An octocopter's corner motors each sit on one of these, 325.3 mm from the craft's centre, with a speed controller (28 × 14 × 6 mm), held by a 2.5 × 1 mm cable tie, and leads that end in 11.5 × 5.2 mm plugs, 9 mm long. From that centre, the root lies on a hub plate, under a clamp ring 14 mm up that ends at 61.8 mm, with two M3 bolts in 4.5 mm sleeves at 55 mm, 7.5 mm either side; a hub tongue 6.4 × 2.1 mm runs from 54 to 66 mm, M3 screws enter from below at 129 and 144 mm, and the plate ends at 153 mm. The feed plug sits on a socket inboard of the root, its middle 10.9 mm above the plate; its outer end is at 42.6 mm, and it must back off 6.1 mm to come free. The 28 mm motor has four M3 holes on a 16 × 19 mm cross, the leg starts at 263 mm with M3 screws at 284.3 and 296.3 mm and a 3 mm peg at 304.3 mm; loads are 10 N of thrust and 19 N from the leg at 320 mm, in sun and motor heat, and we need 240 a year.

The leg's 19 N governs: 68 mm from the centre it makes 19 × 252 = 4.8 N m. I want a deep closed tube that prints without support, so the section is a house 23 mm wide with 8 mm eaves and a 47° roof, hollow with 2.4 mm walls. ASA stands the sun and the motor's heat. The arm prints lying on its flat underside, with a brim.

Inboard of 144 mm, where bending is greatest, the hollow narrows to 14.6 mm and the flanks thicken. Even so, the opening for the feed plug at 68 mm sees about 12 MPa if the hub gives no help.

The speed controller gets a 64 mm recess from 195 mm, between hub and leg. The floor steps up over it, with a window at each end for leads and plugs. The motor sits in a 30 mm cup on a 4 mm floor with three cooling holes. Solid bosses hold the threaded inserts.

The part in build123d (millimetres):

```python
"""Long arm."""

import math
from build123d import *

PITCH = 230
LONG_REACH = PITCH * math.sqrt(2)
PLAY = 0.3
LEAD_IN, HOLE_LEAD_IN = 0.5, 0.3
M3_CLEAR = 3.4
INSERT_D = 4
BOSS_D = 8
SLEEVE_HOLE = 4.7
TIE_W = 2.5
TIE_T = 1
ARM_W, ARM_EAVE, ARM_APEX, ARM_EDGE_R = 23, 8, 20.5, 2.5
CUP_D, CUP_H, CUP_BORE, CUP_FLOOR, CUP_NECK_R, CUP_EDGE_R = 33, 10, 30, 4, 5, 0.8
MOTOR_CROSS, MOTOR_RELIEF = (16, 19), 8  # the standard 16 x 19 M3 face of 22xx outrunners
CUP_VENT_R, CUP_VENT_D, CUP_VENT_ANGLES = 11.5, 5, (0, 90, 270)
ARM_WALL, ARM_FLOOR, INNER_HOLLOW_W = 2.4, 2.4, 14.6
ROOT_IN, ROOT_OUT, ROOT_H, ROOT_BEVEL = 48, 62, 14, 1.5
BOLT_R, BOLT_SIDE = 55, 7.5
WIRE_SLOT_W, WIRE_SLOT_EAVE, WIRE_MOUTH_W, WIRE_MOUTH_L = 7, 8.5, 12.5, 2
PLUG_WAY_IN, PLUG_WAY_L = 68, 12
LONG_RECESS_IN = 195
RECESS_L, RECESS_W, RECESS_H, RECESS_BEVEL, RECESS_ROOF, LEAD_WINDOW = 64, 14.6, 3.6, 2.4, 2, 11
BRIDGE_STEP = 0.4
FINGER_SCREW_R = (129, 144)  # both come up through the hub's finger, the strip of its plate under the arm
LEG_SCREWS = (-29, -41)
LEG_PEG_X = -21
PEG_D = 3
PEG_H = 2
ESC_SIZE = (28, 14, 6)
TIE_AT = LEAD_WINDOW + ESC_SIZE[0] / 2
UP = (Align.CENTER, Align.CENTER, Align.MIN)
DOWN = (Align.CENTER, Align.CENTER, Align.MAX)


def polar(radius, angle, side=0):
    """The point at radius along angle, and side to the left of that line."""
    turn = math.radians(angle)
    return radius * math.cos(turn) - side * math.sin(turn), radius * math.sin(turn) + side * math.cos(turn)


MOTOR_HOLES = [polar(span / 2, angle + half) for span, angle in zip(MOTOR_CROSS, (45, 135)) for half in (0, 180)]


def mouths(points, z, down=False):
    """Places for holes that open upward at height z, or downward."""
    return [Location((x, y, z), (180 if down else 0, 0, 0)) for x, y in points]


def led_in_hole(diameter, depth):
    """A hole with a lead-in at its mouth, as a tool to cut with."""
    with BuildPart() as tool:
        Cylinder(diameter / 2, depth, align=DOWN)
        Cone(diameter / 2, diameter / 2 + HOLE_LEAD_IN, HOLE_LEAD_IN, align=DOWN)
    return tool.part


def gable(inset=0, floor=0):
    """The arm's section, a house with a pitched roof, drawn in by inset."""
    slope = math.atan2(ARM_APEX - ARM_EAVE, ARM_W / 2)
    half, apex = ARM_W / 2 - inset, ARM_APEX - inset / math.cos(slope)
    eave = apex - half * math.tan(slope)
    with BuildSketch() as section:
        Polygon((-half, floor), (half, floor), (half, eave), (0, apex), (-half, eave), align=None)
        if inset < ARM_WALL:
            fillet(section.vertices().filter_by(lambda v: v.Y > ARM_EAVE / 2), ARM_EDGE_R - inset)
    return section.sketch


length = LONG_REACH
recess = LONG_RECESS_IN
leg = True

hollow_in = ROOT_OUT + ARM_WALL
bosses = [*FINGER_SCREW_R, *[length + x for x in LEG_SCREWS]] if leg else FINGER_SCREW_R[:1]
flank_end = FINGER_SCREW_R[1 if leg else 0]
with BuildPart() as part:
    # cup with a rounded rim, blended into the arm's sides
    with Locations((length, 0)):
        Cylinder(CUP_D / 2, CUP_H, align=UP)
    fillet(part.edges().group_by(Axis.Z)[-1], CUP_EDGE_R)
    extrude(Plane.YZ.offset(ROOT_OUT) * gable(), amount=length - ROOT_OUT)
    with BuildSketch() as neck:
        with Locations((length, 0)):
            Circle(CUP_D / 2)
            Rectangle(CUP_D, ARM_W, align=(Align.MAX, Align.CENTER))
        fillet(neck.vertices().filter_by(lambda v: abs(abs(v.Y) - ARM_W / 2) < 0.01 and v.X > length - CUP_D / 2), CUP_NECK_R)
    extrude(amount=ARM_EAVE - 1)
    # root block: it lies under the clamp ring, and the roof starts 0.2 mm outside the ring's rim
    with BuildSketch() as root:
        with Locations((ROOT_IN, 0)):
            Rectangle(ROOT_OUT - ROOT_IN, ARM_W, align=(Align.MIN, Align.CENTER))
        chamfer(root.vertices().group_by(Axis.X)[0], ROOT_BEVEL)
    extrude(amount=ROOT_H)
    chamfer(part.faces().sort_by(Axis.X)[0].edges().sort_by(Axis.Z)[-1], LEAD_IN)
    # the hollow carries the leads to the cup
    extrude(Plane.YZ.offset(flank_end) * gable(ARM_WALL, ARM_FLOOR), amount=length - flank_end, mode=Mode.SUBTRACT)
    # over the hub's finger, where the arm is bent most, the flanks are thicker
    with BuildSketch(Plane.YZ.offset(hollow_in)):
        add(gable(ARM_WALL, ARM_FLOOR))
        Rectangle(INNER_HOLLOW_W, 2 * ARM_APEX, mode=Mode.INTERSECT)
    extrude(amount=flank_end - hollow_in, mode=Mode.SUBTRACT)
    with BuildSketch():
        with Locations((length, 0)):
            Circle(CUP_D / 2)
        with Locations((bosses[0], 0)):
            Circle(BOSS_D / 2)
        if leg:
            for inner, outer in (bosses[:2], bosses[2:]):
                SlotCenterPoint(((inner + outer) / 2, 0), (outer, 0), BOSS_D)
    extrude(amount=CUP_FLOOR)
    with BuildSketch(Plane.XZ.shift_origin((length, 0, 0))) as cup:
        bore, mouth = CUP_BORE / 2, CUP_BORE / 2 + HOLE_LEAD_IN
        Polygon((0, CUP_FLOOR), (bore, CUP_FLOOR), (bore, CUP_H - HOLE_LEAD_IN), (mouth, CUP_H), (mouth, ARM_APEX), (0, ARM_APEX), align=None)
        fillet(cup.vertices().sort_by_distance((bore, CUP_FLOOR, 0))[0], CUP_EDGE_R)
    revolve(axis=Axis((length, 0, 0), (0, 0, 1)), mode=Mode.SUBTRACT)
    # wire slot, open below; a mouth in which the plug backs off its socket, and a way by which it leaves the hollow
    with BuildSketch(Plane.YZ.offset(ROOT_IN)):
        half = WIRE_SLOT_W / 2
        Polygon((-half, 0), (half, 0), (half, WIRE_SLOT_EAVE), (0, WIRE_SLOT_EAVE + half), (-half, WIRE_SLOT_EAVE), align=None)
    extrude(amount=PLUG_WAY_IN + 1 - ROOT_IN, mode=Mode.SUBTRACT)
    with BuildSketch():
        wide, mouth_end = WIRE_MOUTH_W / 2, ROOT_IN + WIRE_MOUTH_L
        right = [(ROOT_IN, -wide), (mouth_end, -wide), (mouth_end + wide - half, -half)]
        Polygon(*right, *[(x, -y) for x, y in reversed(right)], align=None)
    extrude(amount=ROOT_H, mode=Mode.SUBTRACT)
    with BuildSketch():
        with Locations((PLUG_WAY_IN + PLUG_WAY_L / 2, 0)):
            RectangleRounded(PLUG_WAY_L, WIRE_MOUTH_W, 2)
    extrude(amount=ARM_FLOOR, mode=Mode.SUBTRACT)
    # the floor steps up over the speed controller, so that the tube stays closed; a window at each end passes leads and plugs
    with Locations((recess + RECESS_L / 2, 0)):
        Box(RECESS_L, ARM_W - ARM_WALL, RECESS_H + RECESS_ROOF, align=UP)
    with BuildSketch(Plane.YZ.offset(recess)) as seat:
        Rectangle(RECESS_W, RECESS_H, align=(Align.CENTER, Align.MIN))
        chamfer(seat.vertices().group_by(Axis.Y)[-1], RECESS_BEVEL)
    extrude(amount=RECESS_L, mode=Mode.SUBTRACT)
    with BuildSketch():
        with Locations((recess + RECESS_L / 2, 0)):
            with GridLocations(RECESS_L - LEAD_WINDOW, 1, 2, 1):
                Rectangle(LEAD_WINDOW, RECESS_W)
        with Locations((recess + TIE_AT, 0)):
            with GridLocations(1, ESC_SIZE[1] + TIE_T + PLAY, 1, 2):
                Rectangle(TIE_W + 2 * PLAY, TIE_T + 2 * PLAY)
    extrude(amount=RECESS_H + RECESS_ROOF, mode=Mode.SUBTRACT)
    # a shallow groove between the tie's slots lets the roof be bridged in straight beads
    with Locations((recess + TIE_AT, 0)):
        Box(TIE_W + 2 * PLAY, RECESS_W, RECESS_H + BRIDGE_STEP, align=UP, mode=Mode.SUBTRACT)
    # holes for the motor and its cooling air, the inserts, the sleeves and the leg's peg
    with BuildSketch():
        with Locations((length, 0)):
            Circle(MOTOR_RELIEF / 2)
            with Locations(*MOTOR_HOLES):
                Circle(M3_CLEAR / 2)
            with Locations(*[polar(CUP_VENT_R, angle) for angle in CUP_VENT_ANGLES]):
                Circle(CUP_VENT_D / 2)
    extrude(amount=CUP_FLOOR, mode=Mode.SUBTRACT)
    with Locations(*mouths([(x, 0) for x in bosses], 0, down=True)):
        add(led_in_hole(INSERT_D, CUP_FLOOR), mode=Mode.SUBTRACT)
    with Locations(*mouths([(BOLT_R, BOLT_SIDE), (BOLT_R, -BOLT_SIDE)], ROOT_H)):
        add(led_in_hole(SLEEVE_HOLE, ROOT_H), mode=Mode.SUBTRACT)
    if leg:
        with Locations(*mouths([(length + LEG_PEG_X, 0)], 0, down=True)):
            add(led_in_hole(PEG_D + 2 * PLAY, PEG_H + LEAD_IN), mode=Mode.SUBTRACT)

result = part.part
```
